Needed: 50,000 closures a year for a wide-mouth polycarbonate culture flask, sterilised by electron beam and used at 4 to 40 °C.

The neck, measured down from its flat rim:
- Rim face 92.2 to 94.6 mm in diameter.
- Bore coned from 92.2 mm at the rim to 91.6 mm at 3.5 mm, then straight.
- Outside tube 95 mm. Its thread is 97 mm over the crest, 4 mm pitch, one start, right hand, with 30° flanks; the ridge is 2.2 mm wide at its foot, centred from 14.5 up to 7.5 mm.
- A 101.5 mm ring whose upper corner lies at 25.2 mm; above it the surface slopes in at 25° from upright.

The closure must:
- seal against 0.2 bar and when inverted;
- stop firmly on the rim, clear of the ring;
- take 4 N m closing and open at 3 N m or less, in a wet glove;
- measure at most 120 mm across;
- shed nothing into the medium.

At 0.2 bar the closure is lifted by 0.02 × π/4 × 91.6² = 132 N, so a flat seat alone could open. The main seal is a plug 7.5 mm long, about 0.5 mm thick just above its bead. Its 92.2 mm bead is squeezed 0.6 mm by the bore and sits over 2 mm inside the straight part. A ridge 0.3 mm high meets the rim as stop and second seal.

Medical polypropylene is soft enough to spring against polycarbonate, and injection moulding forms plug, seat and thread in one piece without a gasket. The thread is 1 mm deep, so the cap strips off its core with 2/95.5 = 2.1% stretch.

The skirt's 101 mm mouth centres the cap before the threads meet, and its edge stops 2 mm short of touching the ring. A thicker band, 106 mm across, keeps the skirt from spreading under load. Above it, 36 ribs standing 1 mm proud give a wet glove its grip.

The part in CadQuery (millimetres):

```python
"""Cap, top up, with z = 0 at the skirt's lower edge; the neck's rim meets it at z = 22.7 (FINISH_H).

HEIGHT, CAP_Z, RIM_Z and THREAD_Z are heights above the bench that the capped flask stands on.
"""

import math
import cadquery as cq

HEIGHT = 253.5
FINISH_D = 95
PITCH = 4
TURNS = 1.75
THREAD_START = 45  # as on the neck, where it keeps both ends off the parting of the flask's mould
THREAD_DEPTH = 1  # lets the cap strip off its core
THREAD_W = 2.2  # at its foot
THREAD_R = 0.4
THREAD_PLAY = 0.25  # a side
FLANK_ANGLE = 30
RUN_OUT_R = 6
RUN_OUT_ANGLE = 40
LAND_H = 7.5  # from the rim to the thread
BORE_D = 91.6  # sized after blowing, for the plug to seal in
BORE_LEAD = 0.3  # a side
CAP_D = 106
CAP_H = 25
CAP_WALL = 2
CAP_EDGE_R = 1.5
BAND_H = 4.5
SKIRT_D = 102
BLEND_R = 0.4
DRAFT = 1
CORE_DRAFT = 0.5
RIBS = 36
RIB_D = 2.6
RIB_H = 1
CAP_TURNS = 2
MOUTH_D = 101  # leads the cap onto the neck before the thread starts
DIMPLE_D = 8  # sinks the gate's scar
DIMPLE_DEPTH = 0.3
GATE_D = 1.6
PLUG_H = 7.5
PLUG_WALL = 0.5
PLUG_PRESS = 0.6  # of the bead over the bore's diameter; the smallest cap keeps 0.15 at 4 C
BEAD_H = 0.25
BEAD_RAMP = 1
BEAD_W = 0.5
PLUG_LEAD = 0.45  # a side
SEAT_H = 0.3
SEAT_W = 0.4
CAP_Z = HEIGHT - CAP_H
RIM_Z = HEIGHT - CAP_WALL - SEAT_H
THREAD_Z = RIM_Z - LAND_H - TURNS * PITCH  # the neck thread's lower end; the tube runs on below it, so the rim seats first
FINISH_H = RIM_Z - CAP_Z


def tan(degrees):
    return math.tan(math.radians(degrees))


def rounded_outline(corners):
    """A sketch through corners (r, z), or (r, z, radius) where they are rounded."""
    points = [corner[:2] for corner in corners]
    outline = cq.Sketch().polygon(points + points[:1])
    for r, z, *radius in corners:
        if radius:
            outline = outline.vertices(cq.selectors.NearestToPointSelector((r, z, 0))).fillet(*radius).reset()
    return outline


def thread(foot, way, z, turns):
    """A ridge that winds up from z on a wall of radius foot, outside (way 1) or inside (-1), and runs out into the wall at both ends."""
    crest, sunk = foot + way * THREAD_DEPTH, foot - way * THREAD_R
    narrow, wide = (THREAD_W / 2 - height * tan(FLANK_ANGLE) for height in (THREAD_DEPTH, -THREAD_R))
    section = cq.Workplane("XZ").placeSketch(rounded_outline([
        (sunk, z - wide), (crest, z - narrow, THREAD_R), (crest, z + narrow, THREAD_R), (sunk, z + wide)]))
    helix = cq.Wire.makeHelix(PITCH, turns * PITCH, foot, cq.Vector(0, 0, z))
    ridge = section.sweep(cq.Workplane(obj=helix), isFrenet=True)
    pivot = foot - way * RUN_OUT_R
    for turn, sense in ((0, -way), (turns, way)):
        run_out = (
            section.revolve(RUN_OUT_ANGLE, (pivot, 0, 0), (pivot, sense, 0))
            .rotate((0, 0, 0), (0, 0, 1), 360 * turn)
            .translate((0, 0, turn * PITCH))
        )
        ridge = ridge.union(run_out)
    return ridge.rotate((0, 0, 0), (0, 0, 1), THREAD_START)


slope, taper, ceiling = tan(DRAFT), tan(CORE_DRAFT), CAP_H - CAP_WALL
band, skirt, bead = (d / 2 for d in (CAP_D, SKIRT_D, BORE_D + PLUG_PRESS))
crest, root = FINISH_D / 2 + THREAD_PLAY, FINISH_D / 2 + THREAD_PLAY + THREAD_DEPTH
start = THREAD_Z - CAP_Z - THREAD_W + (THREAD_DEPTH + THREAD_PLAY) * tan(FLANK_ANGLE)  # flank on flank, under the neck's thread
mouth = start - THREAD_W / 2 - THREAD_R
plug, tip, shank = bead - BEAD_H, ceiling - PLUG_H, PLUG_H - 2 * BEAD_RAMP - BEAD_W
seat = (FINISH_D / 2 + BORE_D / 2 + BORE_LEAD) / 2
rib_length = CAP_H - BAND_H - CAP_EDGE_R + BLEND_R
rib_tip = RIB_D / 2 - rib_length * slope
rib = (
    cq.Workplane(obj=cq.Solid.makeCone(RIB_D / 2, rib_tip, rib_length))
    .faces(">Z").edges().fillet(2 * BLEND_R)
)
section = rounded_outline([
    (MOUTH_D / 2, 0), (band, 0), (band - BAND_H * slope, BAND_H, BLEND_R), (skirt, BAND_H, BLEND_R),  # band
    (skirt - (CAP_H - BAND_H) * slope, CAP_H, CAP_EDGE_R),  # skirt
    (DIMPLE_D / 2, CAP_H), (DIMPLE_D / 2 - GATE_D, CAP_H - DIMPLE_DEPTH),  # top
    (GATE_D / 2, CAP_H - DIMPLE_DEPTH), (GATE_D / 2, CAP_H), (0, CAP_H), (0, ceiling),
    (plug - PLUG_WALL - PLUG_H * slope, ceiling, BLEND_R), (plug - PLUG_WALL, tip), (bead - PLUG_LEAD, tip),  # plug
    (bead, tip + BEAD_RAMP, BLEND_R), (bead, tip + BEAD_RAMP + BEAD_W, BLEND_R), (plug, ceiling - shank),  # bead
    (plug + shank * taper, FINISH_H), (plug + shank * taper + SEAT_H, ceiling),
    (seat - SEAT_W / 2 - SEAT_H, ceiling), (seat - SEAT_W / 2, FINISH_H), (seat + SEAT_W / 2, FINISH_H), (seat + SEAT_W / 2 + SEAT_H, ceiling),  # seat
    (crest - (ceiling - mouth) * taper, ceiling), (root - (ceiling - mouth) * taper, ceiling - THREAD_DEPTH / tan(FLANK_ANGLE)), (root, mouth)])  # bore
ribs = (
    cq.Workplane("XY", origin=(0, 0, BAND_H))
    .polarArray(skirt + RIB_H - RIB_D / 2, 0, 360, RIBS)
    .eachpoint(lambda loc: rib.val().moved(loc), useLocalCoordinates=True)
)
cap = (
    cq.Workplane("XZ")
    .placeSketch(section)
    .revolve(360, (0, 0, 0), (0, 1, 0))
    .union(thread(root, -1, start, CAP_TURNS))
    .union(ribs)
)

result = cap
```
